Inside a sealed camera tube, two of these join an equipment plate to the tube's floor and carry the cameras' heat out.

- Gap between the plate's underside and the floor: 32 mm.
- Plate side: an M4 stud, standing 8 mm out of the plate. The post is tightened on it before the plate slides into the tube.
- Floor side: a 3 mm aluminium wall with a 4.5 mm hole, for an M4 × 12 screw from outside, with a 1 mm sealing washer.
- The flat of the floor is 58 mm wide, with the post in its middle.
- Heat: up to 4 W through each post, with no more than 5 K between its ends.
- Load: 45 N in a 10 g knock.
- Two tubes per robot, so 1,200 a year.

Heat sets the diameter here, since 45 N is next to nothing. A 20 mm bar of 6061 has 314 mm² of section. Over 32 mm its resistance is 0.032 / (167 × 314e-6) = 0.6 K/W, so 4 W raise it by about 2.4 K, contact faces not counted. An 8 mm post would need 15 K and fail. The broad ends also give the plate and the floor a large contact face.

Bright bar is faced to length, then drilled and tapped M4 at both ends, 10 mm deep. Stud and screw each engage 8 mm, two diameters.

A round post offers a spanner no grip. A 3 mm hole across its middle takes a rod, which tightens it on the stud. The hole stays about 3 mm clear of both tapping drills. Edges are chamfered by 0.5 mm.

CAD program (FreeCAD, mm):

```python
"""Sled post."""

import FreeCAD as App
import Part
from FreeCAD import Vector

PITCH = {3: 0.5, 4: 0.7, 5: 0.8, 6: 1, 8: 1.25, 10: 1.5}
TAP_DRILL = {3: 2.5, 4: 3.3, 5: 4.2, 6: 5, 8: 6.8, 10: 8.5}
TUBE_WALL = 3
TUBE_KEEL = -65
SLED_TOP = -28
SLED_T = 2
SLED_POST_D, SLED_POST_L, SLED_POST_THREAD_L, TOMMY_HOLE = 20, SLED_TOP - SLED_T - TUBE_KEEL - TUBE_WALL, 10, 3  # hold the equipment plate (sled) to the tube's floor (keel) and pass its heat


def blind_depth(d, depth):
    return depth + 2 * PITCH[d]


def tapped(shape, d, depth, at, direction):
    """Blind threads that go down from the plane, with the drill's run-out below them."""
    shape = shape.cut(Part.makeCylinder(d / 2, depth, at, direction))
    return shape.cut(Part.makeCylinder(TAP_DRILL[d] / 2, blind_depth(d, depth), at, direction))


r = SLED_POST_D / 2
p = Part.makeCylinder(r, SLED_POST_L)
p = p.makeChamfer(0.5, [e for e in p.Edges if isinstance(e.Curve, Part.Circle)])
for z, direction in ((0, Vector(0, 0, 1)), (SLED_POST_L, Vector(0, 0, -1))):
    p = tapped(p, 4, SLED_POST_THREAD_L, Vector(0, 0, z), direction)
p = p.cut(Part.makeCylinder(TOMMY_HOLE / 2, 2 * r + 2, Vector(-r - 1, 0, SLED_POST_L / 2), Vector(1, 0, 0)))

result = p
Part.show(result)
```
